Everything that moves on an antenna positioner's floor slide, about 50 kg, stands on this plate, and people may push it sideways with 100 N some 910 mm higher up. With the column's axis and the plate's underside as datum, it rests on four guide blocks centred at x ±75, y ±80, each with M4 threads 5 deep on a 26 mm square; below it hangs a nut block 64 × 124 mm with 5.5 mm corner radii, from y −210 to −86, its top 4 mm above the guide blocks' tops and its M6 threads at y −160 and −100. On top come a 72 × 17 mm bearing on the axis, which must stand 5 mm proud to centre a gear case held by four M5 on an 84 mm circle, the first 63 deg from the x axis, a cable clip with an M4 screw at (24, −176), and a column whose 10 mm feet take M8 screws at (±86, ±117) and 6 mm dowels at (69, 119) and (−69, −119), and cover some guide-block screws; 20 a year.

The bearing settles the thickness. It needs a seat 12 mm deep to stand 5 mm proud, and a 4 mm shoulder below: 16 mm in all. That also gives the M8 column screws 15 mm of thread. In milled 6061-T6 the plate weighs about 3 kg.

The column's screws lie close to the guide blocks, so the load hardly bends the plate. The push adds 91 N m / 0.15 m / 2 = 303 N to a block's 123 N of weight.

The guide-block screws are sunk 8.5 mm, so their heads end 4.5 mm below the feet. Underneath, a pocket 4 mm deep takes the nut block: 0.1 mm free at each end, to carry the thrust, and 0.5 mm at each side, so that the block can follow the screw. The plate is 200 mm wide under the column. A 176 mm tongue runs forward to y −240 to cover the nut block.

CAD program (CadQuery, mm):

```python
"""Carriage plate."""

import math
import cadquery as cq

CLEARANCE = {2: 2.4, 3: 3.4, 4: 4.5, 5: 5.5, 6: 6.6, 8: 9, 10: 11}
COUNTERBORE = {4: 8, 5: 10, 6: 11, 8: 14}
LEAD_IN = 0.5
DOWEL, PRESS = 6, 0.02  # the hole is so much smaller in a piece that keeps a pin


def grid(x, y, centre=(0, 0)):
    return [(centre[0] + i * x, centre[1] + j * y) for i, j in ((-1, -1), (1, -1), (1, 1), (-1, 1))]


def polar(radius, angle):
    return radius * math.cos(math.radians(angle)), radius * math.sin(math.radians(angle))


def bolt_circle(diameter, count, start=45):
    return [polar(diameter / 2, start + k * 360 / count) for k in range(count)]


MAIN_BEARING = (35, 72, 17)  # 7207 angular contact, azimuth
BLOCK_HOLES = grid(13, 13)
RAIL_X = 75
NUT_BLOCK_Y = -210
NUT_BLOCK_L = 124
NUT_BLOCK_W = 64
NUT_BLOCK_R = 5.5
NUT_BLOCK_LET_IN = 4
NUT_BLOCK_HOLES = [(0, 50), (0, 110)]  # behind its front face
FLAG_Y = NUT_BLOCK_Y + NUT_BLOCK_L / 2
CARRIAGE_T = 16
COLUMN_W = 200
CARRIAGE_HALF, TONGUE_W, TONGUE_Y = 132, 176, -240
BLOCKS = grid(RAIL_X, 80)
BLOCK_SINK = 8.5
CARRIAGE_SEAT, CARRIAGE_BORE = 12, 62
CARRIAGE_CLIP = (24, -176)
FOOT_SCREW = (86, 117)
FOOT_DOWEL = (69, 119)
CASE_HOLES = bolt_circle(84, 4)
AZIMUTH_SKEW = 18  # the azimuth motor leaves between the rear posts


def skewed(points):
    """Points of the azimuth drive, as they lie on the carriage."""
    c, s = polar(1, AZIMUTH_SKEW)
    return [(x * c - y * s, x * s + y * c) for x, y in points]


CARRIAGE_SIDE = [(TONGUE_W / 2, TONGUE_Y, 3), (TONGUE_W / 2, -CARRIAGE_HALF, 9), (COLUMN_W / 2, -CARRIAGE_HALF, 2), (COLUMN_W / 2, CARRIAGE_HALF, 3)]
CARRIAGE_CORNERS = CARRIAGE_SIDE + [(-x, y, r) for x, y, r in CARRIAGE_SIDE[::-1]]
CARRIAGE_BLOCK_HOLES = [(x + i, y + j) for x, y in BLOCKS for i, j in BLOCK_HOLES]
CARRIAGE_NUT_HOLES = [(x, NUT_BLOCK_Y + y) for x, y in NUT_BLOCK_HOLES]
COLUMN_DOWELS = grid(*FOOT_DOWEL)[::2]

plate = cq.Workplane("XY").polyline([corner[:2] for corner in CARRIAGE_CORNERS]).close().extrude(CARRIAGE_T)
for x, y, radius in CARRIAGE_CORNERS:
    plate = plate.edges(cq.selectors.NearestToPointSelector((x, y, CARRIAGE_T / 2))).fillet(radius)

# the block finds its place sideways
pocket = (
    cq.Workplane("XY", origin=(0, FLAG_Y, 0))
    .box(NUT_BLOCK_W + 1, NUT_BLOCK_L + 0.2, NUT_BLOCK_LET_IN, centered=(True, True, False))
    .edges("|Z")
    .fillet(NUT_BLOCK_R)
)
plate = plate.cut(pocket)

# bearing seat with its lead-in
plate = (
    plate.faces(">Z")
    .workplane(origin=(0, 0, CARRIAGE_T))
    .cboreHole(CARRIAGE_BORE, MAIN_BEARING[1], CARRIAGE_SEAT)
    .edges(cq.selectors.NearestToPointSelector((0, 0, CARRIAGE_T)))
    .chamfer(LEAD_IN)
)

plate = (
    plate.faces(">Z")
    .workplane(origin=(0, 0, CARRIAGE_T))
    .pushPoints(CARRIAGE_BLOCK_HOLES)
    .cboreHole(CLEARANCE[4], COUNTERBORE[4], BLOCK_SINK)
    .pushPoints(CARRIAGE_NUT_HOLES)
    .hole(CLEARANCE[6])
    .pushPoints(grid(*FOOT_SCREW))
    .hole(8)
    .pushPoints(COLUMN_DOWELS)
    .hole(DOWEL - PRESS)
    .pushPoints(skewed(CASE_HOLES))
    .hole(5)
    .pushPoints([CARRIAGE_CLIP])
    .hole(4)
)

result = plate
```
